The obstacle sensor on a robot's nose has a two-part case, and 50,000 rear halves are needed a year. Taking the middle of the seam between the two eyes as datum, with y up, the front half is 57 mm wide and 25.4 mm high with a lug that rises to y = 24.2 and narrows from 35 to 24 mm; a 53.8 × 22.2 mm board, 1.2 mm thick, is centred on the seam, and its two cable sockets, 3.6 mm wide and 8.5 mm high at (±22.5, 4.6), end 5.6 mm behind it. Two 2 × 8 mm thread-forming screws close the case from behind at (0, ±7.3), while M4 × 16 screws from the front at (±8, 18.5) clamp the unit to a metal block whose face is 4 mm behind the seam, and children will pull at the cables.

The block's face fixes the depth at 4 mm, but the sockets reach 5.6 mm. So the back grows a 1.6 mm collar round each socket, flush with its end. A sideways pull on a plug then meets the case after 0.45 mm, and not only the solder joints.

The lug takes the clamping force of two M4 screws. It is solid round their 4.2 mm holes, with a slot 8.6 mm wide hollowed out between them, which avoids one thick lump of plastic.

Elsewhere the walls are 1.4 mm, drafted by 1°, in moulded ABS. The part opens at the seam and needs no slide.

Two bosses on the middle line carry the board and the case screws. Their wells are 1.4 mm deep and leave the heads about 0.3 mm proud, below the block, where the back is free.

The part in build123d (millimetres):

```python
"""Ultrasonic back."""

import math
from build123d import *

GRID = 8
DRAFT, FINE_DRAFT = 1, 0.6
ADD = Mode.ADD
CUT = Mode.SUBTRACT
SIDES = (1, -1)
DECK_Z = 18.5
NOSE_ROW_Z = DECK_Z - GRID
BLOCK_Z = NOSE_ROW_Z + GRID
SENSOR_SOCKET = 8.5
SOCKET_THICK = 3.6
SMALL_WALL, SMALL_BOARD, SMALL_SEAT = 1.4, 1.2, -2.6
EYE_HALF = 28.5
EYE_HEIGHT = 12.7
LUG_TOP = 24.2
LUG_HALVES = (17.5, 12)
EYE_BACK = -4
EYE_SCREWS = [(0, s * 7.3) for s in SIDES]
EYE_SOCKETS, SHROUD = [(-s * 22.5, 4.6) for s in SIDES], 1.6
TAP_CLEAR = 2.3
TAP_HEAD = 4.2


def lean(height, draft=DRAFT):
    return abs(height) * math.tan(math.radians(draft))


def profile(corners):
    """A closed outline through (x, y) or (x, y, radius)."""
    with BuildSketch(mode=Mode.PRIVATE) as sketch:
        points = [c[:2] for c in corners]
        turning = sum(a[0] * b[1] - a[1] * b[0] for a, b in zip(points, points[1:] + points[:1]))
        Polygon(*(points if turning > 0 else points[::-1]), align=None)
        for x, y, radius in (c for c in corners if len(c) > 2 and c[2]):
            fillet(sketch.vertices().sort_by_distance((x, y, 0))[0], radius)
    return sketch.sketch


def oblong(x0, x1, y0, y1, radius=0):
    return profile([(x0, y0, radius), (x1, y0, radius), (x1, y1, radius), (x0, y1, radius)])


def patch(at, width, length, radius=0):
    return oblong(at[0] - width / 2, at[0] + width / 2, at[1] - length / 2, at[1] + length / 2, radius)


def pad(sketch, z0, z1, draft=0, mode=ADD, on=Plane.XY):
    """The sketch, laid at z0 and extruded to z1; it narrows on the way by the draft."""
    body = extrude(sketch, abs(z1 - z0), dir=(0, 0, 1), mode=Mode.PRIVATE)
    if draft:
        body = body.solid().draft([f for f in body.solid().faces() if abs(f.normal_at().Z) < 0.5], Plane.XY, draft)
    add(on.offset(z0) * (body if z1 > z0 else body.mirror(Plane.XY)), mode=mode)


def posts(points, diameter, z0, z1, draft=0, mode=ADD, on=Plane.XY):
    """Round bosses or holes of that diameter at z0, which narrow toward z1 by the draft."""
    radii = (diameter / 2, diameter / 2 - lean(z1 - z0, draft))[::1 if z1 > z0 else -1]
    with Locations(*[on * Pos(x, y, (z0 + z1) / 2) for x, y in points]):
        if draft:
            Cone(*radii, abs(z1 - z0), mode=mode)
        else:
            Cylinder(diameter / 2, abs(z1 - z0), mode=mode)


def both_sides(edge):
    return edge + [(-x, *rest) for x, *rest in reversed(edge)]


PAIR = [(s * GRID, 0) for s in SIDES]
SMALL_FACE = SMALL_BOARD / 2


def screw_wells(points, bottom, seat):
    """Wells for the heads of the case screws, with the bosses on which the board lies."""
    posts(points, TAP_HEAD + 2.6, bottom + 1, -SMALL_FACE, DRAFT)
    posts(points, TAP_HEAD + 0.1, bottom, seat, FINE_DRAFT, CUT)
    posts(points, TAP_CLEAR, seat, 0, mode=CUT)


LUG_HOLES = [(x, BLOCK_Z) for x, _ in PAIR]


def eye_outline():
    return profile(both_sides([(EYE_HALF, -EYE_HEIGHT, 4), (EYE_HALF, EYE_HEIGHT, 4), (LUG_HALVES[0], EYE_HEIGHT, 4), (LUG_HALVES[1], LUG_TOP, 5)]))


def eye_room():
    half, height = EYE_HALF - SMALL_WALL, EYE_HEIGHT - SMALL_WALL
    return profile(both_sides([(half, -height, 2.6), (half, height, 2.6), (16, height, 1), (14.4, 14.6, 1), (4.3, 14.6, 1.5), (4.3, LUG_TOP - 1.6, 1)]))


with BuildPart() as back:
    pad(eye_outline(), 0, EYE_BACK, DRAFT)
    fillet(back.edges().group_by(Axis.Z)[0], 0.8)
    pad(eye_room(), 0, EYE_BACK + SMALL_WALL, DRAFT, CUT)
    screw_wells(EYE_SCREWS, EYE_BACK, SMALL_SEAT)
    posts(LUG_HOLES, 4.2, EYE_BACK, 0, mode=CUT)
    for centre in EYE_SOCKETS:
        pad(patch(centre, SOCKET_THICK + 3.4, SENSOR_SOCKET + 3.4, 1), EYE_BACK, EYE_BACK - SHROUD, DRAFT)
        pad(patch(centre, SOCKET_THICK + 0.9, SENSOR_SOCKET + 0.9, 0.4), EYE_BACK - SHROUD, EYE_BACK + SMALL_WALL, FINE_DRAFT, CUT)

result = back.part
```
